- Closes the left side of a floor-standing wire drawing machine, whose upper body is set in above a step.
- Datum: lower body's front left edge at floor level; x right, y back, z up, in mm.
- Outer faces: x 0 from z 80 to 720, a level step at z 720, then x 165 up to the roof's underside at z 1136.
- Steel front and rear walls meet it at y 12 and y 716.
- A shelf joins it outside at z 80 to 104. It bears a reservoir with 62 litres, centred 160 out; the end walls' gussets share the load.
- Through the upper face: a 20 mm hose union at y 330, z 1075, and an M20 x 1.5 cable gland at y 45, z 1100.
- Through the lower face: M12 x 1.5 glands at y 155, z 125 and y 650, z 595.
- Splashes of soap emulsion outside, chain oil inside.
- 40 a year.

The wall has to follow a step and stay tight against oil and splashes. I make it from one S235 sheet, laser cut and bent twice. Three flat plates would need two more corner welds, each 704 mm long, and both would have to be tight and dressed.

The sheet is 4 mm thick. That gives the M12 and M20 glands 4/1.5 = 2.7 turns of thread, so they screw straight into the wall and need no nuts inside. S235 welds readily to the steel walls, the roof and the shelf.

Both bends have a 6 mm inside radius, and the front and rear walls must be cut to the same curves. The sheet is 704 mm deep, so it fills the space between those walls exactly and its edges butt against them.

The union's hole is 20.3 mm, which lets the 20 mm body slide in before it is welded. All four holes lie in flat areas, clear of the bends.

CAD program (build123d, mm):

```python
"""Left side."""

from build123d import *

UP = (0, 0, 1)
RIGHT = (1, 0, 0)
BACK = (0, 1, 0)
BODY_D = 720
SILL_Z, STEP_Z, TOP_Z = 80, 720, 1140
WALL = 12
SKIN = 4
SKIN_R = 6
REAR_Y = BODY_D - SKIN
SMALL_GLAND = 12
LARGE_GLAND = 20
SENSOR_HOLE = (45, 1100)
PUMP_HOLE = (155, 125)
HEATER_HOLE = (650, 595)
TANK_X0 = 165
SOCKET_PLAY = 0.3
FEED_HOLE = (330, 1075)
UNION_D = 20


def at(point, z=UP, x=None):
    """A place: its origin, and the way its z points."""
    return Plane(point, x or (BACK if abs(z[0]) == 1 else RIGHT), z).location


def front_plane(y=0):
    """Sketches in x and z; extrudes toward the front."""
    return Plane.XZ.offset(-y)


def outline(points, plane=Plane.XY):
    """A closed outline; a third number rounds that corner, or chamfers it if it is negative."""
    with BuildSketch(plane) as sketch:
        with BuildLine():
            Polyline(*[p[:2] for p in points], close=True)
        make_face()
        for p in points:
            if len(p) > 2:
                (fillet if p[2] > 0 else chamfer)(sketch.vertices().sort_by_distance((p[0], p[1], 0))[0], abs(p[2]))
    return sketch.sketch


def folded(points, thickness, radius, plane):
    """The section of a bent sheet: one face follows the points, and the metal lies to their left."""
    ways = [(Vector(b) - Vector(a)).normalized() for a, b in zip(points, points[1:])]
    near, far = [], []
    for p, u, v in zip(points, ways[:1] + ways, ways + ways[-1:]):
        q = Vector(p) + Vector(-u.Y - v.Y, u.X + v.X) * (thickness / (1 + u.dot(v)))
        turn = u.cross(v).Z
        radii = [(), ()] if abs(turn) < 1e-6 else [(radius + thickness,), (radius,)][::1 if turn > 0 else -1]
        near.append((*p, *radii[0]))
        far.append((q.X, q.Y, *radii[1]))
    return outline(near + far[::-1], plane)


def drill(points, way, d, depth):
    """Holes that start at the points and go that way. Tapped holes are drawn at the thread's size."""
    with Locations(*[at(p, way) for p in points]):
        Cylinder(d / 2, depth, align=(Align.CENTER, Align.CENTER, Align.MIN), mode=Mode.SUBTRACT)


def on_x(points, x=0):
    return [(x, p[0], p[1]) for p in points]


with BuildPart() as side:
    extrude(folded([(TANK_X0, TOP_Z - SKIN), (TANK_X0, STEP_Z), (0, STEP_Z), (0, SILL_Z)], SKIN, SKIN_R, front_plane(REAR_Y)), REAR_Y - WALL)
    drill(on_x([FEED_HOLE], TANK_X0), RIGHT, UNION_D + SOCKET_PLAY, SKIN)
    drill(on_x([SENSOR_HOLE], TANK_X0), RIGHT, LARGE_GLAND, SKIN)
    drill(on_x([PUMP_HOLE, HEATER_HOLE]), RIGHT, SMALL_GLAND, SKIN)

result = side.part
```
